- Carries the type, serial number and ratings of a robot arm, readable for the machine's life.
- It lies in a flat-bottomed recess in the arm's painted cast base: 37 x 45 mm, corner radius 5.5 mm.
- Fixing: two M3 threads in the recess floor, on the long centre line, 34 mm apart.
- The recess is cut into a round wall. It is about 4 mm deep at the middle and 1 to 2.5 mm at its short sides.
- Air with plastic fume; wiped with solvent.
- 30 plates a year, each with its own number.

The blanks are all alike and get their numbers afterwards, but 30 a year are too few to pay for a stamping tool. The blank is cut by laser from 5052 sheet and anodised black, a surface that takes lettering and stands wiping.

The outline is 36 x 44 mm with 5 mm corners, which leaves 0.5 mm to the recess all round. Two 3.4 mm holes, 34 mm apart, take the M3 screws.

At 2 mm thick the plate is stiff enough to lie flat on two screws. Its middle sits below the round wall. Parts of its short sides stand out by up to 1 mm, which I accept rather than go to thinner sheet.

The model, in OpenSCAD:

```openscad
// Rating plate.

$fn = 96;

CLEAR_3 = 3.4;
eps = 0.01;

RATING_L = 36;
RATING_W = 44;
RATING_T = 2;
RATING_R = 5;
RATING_SCREWS = [for (y = [-1, 1]) [0, y * (RATING_W / 2 - 5)]];

module plate(length, width, thickness, radius = 0) {
    linear_extrude(thickness)
        offset(r = radius)
            square([length - 2 * radius, width - 2 * radius], center = true);
}

difference() {
    plate(RATING_L, RATING_W, RATING_T, RATING_R);
    for (p = RATING_SCREWS)
        translate([p[0], p[1], -eps])
            cylinder(d = CLEAR_3, h = RATING_T + 2 * eps);
}
```
